Two formed plastic panels of a robot's body, a side panel and a skirt, meet at an upright seam that curves in two directions. Something behind the seam has to keep their edges level and close the view inside. From the floor under the robot's centre, the seam's inner edge passes these points (height; sideways; forward, in mm): 450; 211; 194. 560; 197; 189. 650; 173; 186. 720; 146; 186. 785; 134; 185. At the seam the side panel falls back at 24 degrees, and 14 mm further out it has curved to about 52 degrees low down and 39 degrees at 755; the skirt comes forward, at about 38 degrees low down and 14 degrees at 720. A neighbouring strip ends at height 460 and another begins at 761. The side panel stays on the robot, but a skirt must come off for service. The strip bears only hand pressure. Two per robot, 400 a year.

No bent strip follows a seam that curves and twists like this, and a mould for it isn't worth its price at 400 a year. I print it in PA12, which is tough enough for hand pressure.

The strip reaches 14 mm to each side of the seam and is 3 mm thick. On the side panel's half its face follows the panel's inner surface, 0.15 mm under it for glue. On the skirt's half it runs straight, to 0.4 mm behind the nominal surface at its edge, with no glue. The skirt's edge can rest there and still be drawn off.

It runs from 460.8 to 755 mm, so it leaves a 0.8 mm gap to the strip below and about 6 mm to the one above.

The part in build123d (millimetres):

```python
"""Left upper seam strip."""

import functools
import math
from bisect import bisect
from itertools import accumulate
from build123d import *

seam = 0.8  # gap between two panels
bond = 0.15  # glue line
side_rows = [(0, 218, 199, 199, 274, 0.55, 24), (60, 218, 199, 199, 280, 0.55, 24), (190, 218, 199, 199, 282, 0.55, 24),
             (330, 218, 199, 199, 279, 0.55, 24), (450, 211, 194, 194, 270, 0.6, 24), (560, 197, 189, 189, 255, 0.7, 24),
             (650, 173, 186, 186, 228, 0.9, 24), (720, 146, 186, 186, 188, 1.3, 24), (785, 134, 185, 185, 177, 1.9, 22),
             (900, 134, 174, 183, 170, 2.4, 18), (1000, 134, 156, 179, 161, 2.4, 16), (1050, 133, 141, 175, 156, 2.4, 16),
             (1080, 130, 127, 172, 153, 2.4, 16), (1098, 124, 113, 169, 149, 2.4, 16), (1108, 114, 103, 166, 139, 2.4, 16),
             (1115, 100, 95, 163, 117, 2.4, 16)]
skirt_rows = [(0, 277, 0), (60, 277, 0), (330, 277, 0), (450, 267, 0.04), (560, 247, 0.2), (650, 224, 0.4), (720, 209, 0.45), (790, 199, 0.45)]
lap = 14
lap_gap = 0.4
seam_strip_zs = (165, 460, 755)
seam_strip_t = 3


def space(x=(-999, 999), y=(-999, 999), z=(-999, 1999)):
    """The room between given limits."""
    return Solid.make_box(x[1] - x[0], y[1] - y[0], z[1] - z[0], Plane((x[0], y[0], z[0])))


UP = (0, 0, 1)


def smooth(rows, count, size=4):
    """Rows at even steps, on curves that pass through the given rows and never overshoot them."""
    steps = [math.dist(a[:size], b[:size]) for a, b in zip(rows, rows[1:])]
    rates = [[(v - u) / h for u, v in zip(a, b)] for a, b, h in zip(rows, rows[1:], steps)]
    slopes = [rates[0], *([2 * p * q / (p + q) if p * q > 0 else 0 for p, q in zip(a, b)] for a, b in zip(rates, rates[1:])), rates[-1]]
    run, out = [0, *accumulate(steps)], []
    for i in range(count):
        s = run[-1] * i / (count - 1)
        k = min(bisect(run, s) - 1, len(steps) - 1)
        t, h = (s - run[k]) / steps[k], steps[k]
        out.append([(1 + 2 * t) * (1 - t) ** 2 * a + t * (1 - t) ** 2 * h * p + t * t * (3 - 2 * t) * b + t * t * (t - 1) * h * q
                    for a, b, p, q in zip(rows[k], rows[k + 1], slopes[k], slopes[k + 1])])
    return out


def along(line, run, s):
    """The point of a fine polyline at which the measure run reaches s."""
    k = max(min(bisect(run, s) - 1, len(line) - 2), 0)
    return line[k] + (line[k + 1] - line[k]) * ((s - run[k]) / (run[k + 1] - run[k]))


def spaced(line, count):
    """Points at even steps along a fine polyline."""
    run = [0, *accumulate((b - a).length for a, b in zip(line, line[1:]))]
    return [along(line, run, run[-1] * k / (count - 1)) for k in range(count)]


def row_at(rows, z):
    """The row at height z of a smoothed table."""
    fine = smooth(rows, 300, 1)
    k = min(bisect([r[0] for r in fine], z) - 1, len(fine) - 2)
    return [a + (b - a) * (z - fine[k][0]) / (fine[k + 1][0] - fine[k][0]) for a, b in zip(fine[k], fine[k + 1])]


def grown(net, depth, ends):
    """A net of sections moved outward along its normals. Its first and last section stay in their planes, whose normals are ends."""
    def slope(line, i):
        if i in (0, len(line) - 1):
            way = 1 if i == 0 else -1
            return (line[i + way] * 4 - line[i] * 3 - line[i + 2 * way]) * way
        return line[i + 1] - line[i - 1]
    columns, out = list(zip(*net)), []
    for k, row in enumerate(net):
        moves = [slope(row, j).cross(slope(columns[j], k)).normalized() * depth for j in range(len(row))]
        if k in (0, len(net) - 1) and (end := ends[k > 0]):
            moves = [m - Vector(end) * m.dot(Vector(end)) for m in moves]
        out.append([p + m for p, m in zip(row, moves)])
    return out


def spline(points):
    return Edge.make_spline(points, parameters=list(range(len(points))))


def closed(front, back):
    """The outline between two runs of edges that lie side by side."""
    return Wire([*front, Edge.make_line(front[-1] @ 1, back[-1] @ 1), *back[::-1], Edge.make_line(back[0] @ 0, front[0] @ 0)])


@functools.cache
def side_net():
    """Level sections of the left side panel: a conic from each seam to the crown, run on straight past the seam."""
    def half(z, x, y, crown, full, draft, way):
        lean = math.tan(math.radians(draft))
        a, b, c = Vector(x, way * y, z), Vector(crown, way * (y - (crown - x) * lean), z), Vector(crown, 0, z)
        conic = [(a * (1 - t) ** 2 + b * 2 * full * t * (1 - t) + c * t * t) / ((1 - t) ** 2 + 2 * full * t * (1 - t) + t * t) for t in (k / 80 for k in range(81))]
        return [a + Vector(-14, way * 14 * lean, 0), *conic]
    return [spaced(half(z, x, front, *rest, -1) + half(z, x, rear, *rest, 1)[-2::-1], 37) for z, x, front, rear, *rest in smooth(side_rows, 72, 5)]


def skirt_y(u, z, front, crease):
    """The skirt's inner face at x = u: an arc from the centre to the seam, which takes on a crease toward the waist."""
    _, x, y, *_ = row_at(side_rows, z)
    rise = front - y
    r = (x * x + rise * rise) / (2 * rise)
    return (1 - crease) * (r - math.sqrt(r * r - u * u)) + crease * rise * u / x - front


@functools.cache
def seam_strip_net():
    """Level sections of the outer face of the strip behind the front left seam: a point behind the skirt, then four behind the side panel, from the seam on."""
    net = []
    for side in grown(side_net(), -bond, (UP, UP)):
        if seam_strip_zs[0] - 40 < (z := side[2].Z) < seam_strip_zs[-1] + 80:
            x = row_at(side_rows, z)[1]
            rim = spline(side).positions([k / 200 for k in range(24)])
            behind_side = [along(rim, [p.X for p in rim], x + lap * k / 3) for k in range(4)]
            net.append([Vector(x - lap, skirt_y(x - lap, *row_at(skirt_rows, z)) + lap_gap, z), *[Vector(p.X, p.Y, z) for p in behind_side]])
    return net


def seam_strip_face(row, depth=0):
    """The section of the strip's outer face, or of one that lies so deep under it."""
    chords = [row[min(k + 1, len(row) - 1)] - row[max(k - 1, 0)] for k in range(len(row))]
    row = [p + Vector(0, depth * chord.length / chord.X, 0) for p, chord in zip(row, chords)]
    return [Edge.make_line(*row[:2]), spline(row[1:])]


@functools.cache
def seam_strip(k):
    """Bonded inside the side panel's edge; the skirt's edge lies on it"""
    with BuildPart() as strip:
        add(Solid.make_loft([closed(seam_strip_face(row), seam_strip_face(row, seam_strip_t)) for row in seam_strip_net()]))
        add(space(z=(seam_strip_zs[k] + seam, seam_strip_zs[k + 1])), mode=Mode.INTERSECT)
    return strip.part


result = seam_strip(1)
```
